Three power semiconductors on a board give off 19, 11 and 5 W and must be cooled by air at 40 °C that flows along the row. Keep the metal near 90 °C.
- Lengths from the first one's screw: the others are at 21 and 39 mm. All are held by M3 screws, 18 mm above the board, against one flat upright face.
- M2.5 screws come up through the board at -6 and 39 mm, 4.5 mm behind that face.
- Room along the row: -15 to 50 mm. Behind the face an insulating film, 0.4 mm thick, stands at 15.1 mm; it ends 30.4 mm above the board, and the earthed steel case is just behind it. Height above the board: 30 mm.
- The part is live. Solder pads and tracks lie on the board in front of the face and end at least 1 mm short of it; keep 2.5 mm from them, and from the case round the film's edge.
- Needed: 50,000 a year.

Air along the row means fins along the row, which is what an extrusion gives. I take 6063-T6, sawn to 61 mm, then drilled and tapped.

A 4 mm base carries the semiconductors. Behind it stand ten fins, 1 mm thick at 2.6 mm pitch, ending 0.6 mm from the film. Seven are 10.5 mm deep; the three at the foot have 7.5 mm free. Their sides give (7 x 2 x 10.5 + 3 x 2 x 7.5) x 61 = 11,700 mm². At about 60 W/m²K that is 1.4 K/W, so 35 W adds 49 K and the metal reaches about 90 °C. The coefficient is an estimate, to be measured.

The two fins beside the M3 holes are spaced wider, with 3 mm between them, so these holes can be drilled and tapped right through the base.

The top fin ends 28.3 mm above the board, 2.1 mm short of the film's edge. From its tip it is 2.2 mm to that edge and 0.4 mm across it, so the case is at least 2.6 mm away.

The base starts 3 mm above the board to clear pads and tracks. Only a foot, 5 mm wide and set 2 mm back from the face, touches down; it holds the two M2.5 threads, 6 mm deep.

The model, in CadQuery:

```python
"""Boost sink. The first semiconductor's screw lies at x = 90."""

import cadquery as cq

BOOST_ROW = 7
TAB_Y = 2.4
TAB_Z = 18
PAD_T = 0.5
BOOST_FACE = BOOST_ROW + TAB_Y + PAD_T
SINK_EDGE, SINK_BASE, FIN_T, FIN_PITCH = 24.4, 4, 1, 2.6
FINS = [TAB_Z + s * (2 + FIN_PITCH * k) for s, ks in ((-1, range(5, -1, -1)), (1, range(4))) for k in ks]  # clear of the screws; the sink is live, and keeps 2.5 from the case round the film's edge
FOOT_Y, FOOT_W, FOOT_H, UNDERCUT = 2, 5, FINS[2] + FIN_T / 2, 3  # the foot stands back from the face, 3 or more from pads and tracks
BRIDGE_X = 90
BOOST_X = 111
DIODE_X = 129
BOOST_SINK = ((77, 138), [BRIDGE_X, BOOST_X, DIODE_X], [84, DIODE_X], BOOST_FACE)  # ends, semiconductors, feet, face


def sink_body(ends, face_y):
    """The foot lies on z = 0 and the semiconductors' face on y = 0."""
    length = ends[1] - ends[0]
    body = (
        cq.Workplane("YZ", origin=(ends[0], 0, 0))
        .moveTo(0, UNDERCUT)
        .rect(SINK_BASE, FINS[-1] - UNDERCUT, centered=False)
        .extrude(length)
        .moveTo(FOOT_Y, 0)
        .rect(FOOT_W, FOOT_H, centered=False)
        .extrude(length)
    )
    for z in FINS:
        root = 0 if z > FOOT_H else FOOT_Y
        body = (
            body.moveTo(root, z)
            .rect(SINK_EDGE - face_y - root, FIN_T, centered=(False, True))
            .extrude(length)
        )
    return body


def heat_sink(ends, parts, feet, face_y):
    foot_holes = (
        cq.Workplane("XY")
        .pushPoints([(x, FOOT_Y + FOOT_W / 2) for x in feet])  # tapped M2.5
        .circle(1.25)
        .extrude(6)
    )
    return (
        sink_body(ends, face_y)
        .copyWorkplane(cq.Workplane("XZ"))
        .pushPoints([(x, TAB_Z) for x in parts])  # tapped M3
        .hole(3)
        .cut(foot_holes)
    )


result = heat_sink(*BOOST_SINK)
```
